Between the copper and the earthed iron of a servo motor's stator we need insulation, one piece to a slot, 18 slots to a motor, 108,000 a year.

The stack is 120 mm long. Seen from the axis, each slot starts behind its lips at 31.5 mm radius, 6.0 mm wide. It widens by 10° on each side to a round bottom of 4.53 mm radius, centred at 40.5 mm. The lips leave a 2.4 mm mouth, through which loose wires are drawn in after the insulation is in place. A wedge, 5.4 mm wide, then slides in along the slot behind the lips. The winding works from a 200 V link and may reach 150 °C. It is impregnated with resin at the end.

The piece must bend to the slot, take 150 °C and use little of the copper's room. I choose polyester film faced with aramid paper, 0.25 mm thick. It is cut flat on a steel-rule die and formed hot, so it keeps the slot's shape and doesn't spring into the way of the wires.

It is a trough that follows the flanks and the round bottom with 0.02 mm of play. The side towards the mouth stays open for the wires. Its edges stop 0.1 mm behind the lips, and about 5.5 mm remains between them, so the 5.4 mm wedge fits inside and closes the trough.

The length is 126 mm. The 3 mm that stand out at each end keep the coils off the sharp edges of the end sheets and lengthen the path from copper to iron.

CAD program (OpenSCAD, mm):

```openscad
// Slot liner.

$fn = 96;

SHEET_T = 0.5;
SHEETS = 240;
STACK_L = SHEETS * SHEET_T;
SLOTS = 18;
SLOT_SHOULDER = 31.5;
SLOT_TOOTH = 5;
SLOT_CENTRE = 40.5;
LINER_T = 0.25;
LINER_OUT = 3;
LINER_PLAY = 0.02;

LINER_SET_BACK = 0.1;
LINER_L = STACK_L + 2 * LINER_OUT;

function polar(radius, degrees) = radius * [cos(degrees), sin(degrees)];

function slot_radius() = SLOT_CENTRE * sin(180 / SLOTS) - SLOT_TOOTH / 2;

// The round bottom of the slot, from one flank to the other.
function bottom_arc(radius, start, end) =
    let (steps = 2 * ceil($fn * abs(end - start) / 720))
    [for (i = [0 : steps])
        [SLOT_CENTRE, 0] + polar(radius, start + (end - start) * i / steps)];

module liner_section(thick) {
    half = 180 / SLOTS;
    radius = slot_radius() - LINER_PLAY;

    // Where the slot's flank begins, and where it runs into the round bottom.
    x0 = SLOT_SHOULDER + LINER_SET_BACK;
    corner = [SLOT_CENTRE, 0] + polar(radius, 90 + half);
    y0 = corner.y - (corner.x - x0) * tan(half);
    d = polar(thick, half - 90);

    polygon(concat(
        [[x0, -y0]],
        bottom_arc(radius, -90 - half, 90 + half),
        [[x0, y0], [x0 + d.x, y0 + d.y]],
        bottom_arc(radius - thick, 90 + half, -90 - half),
        [[x0 + d.x, -y0 - d.y]]
    ));
}

module liner() {
    linear_extrude(height = LINER_L)
        liner_section(LINER_T);
}

liner();
```
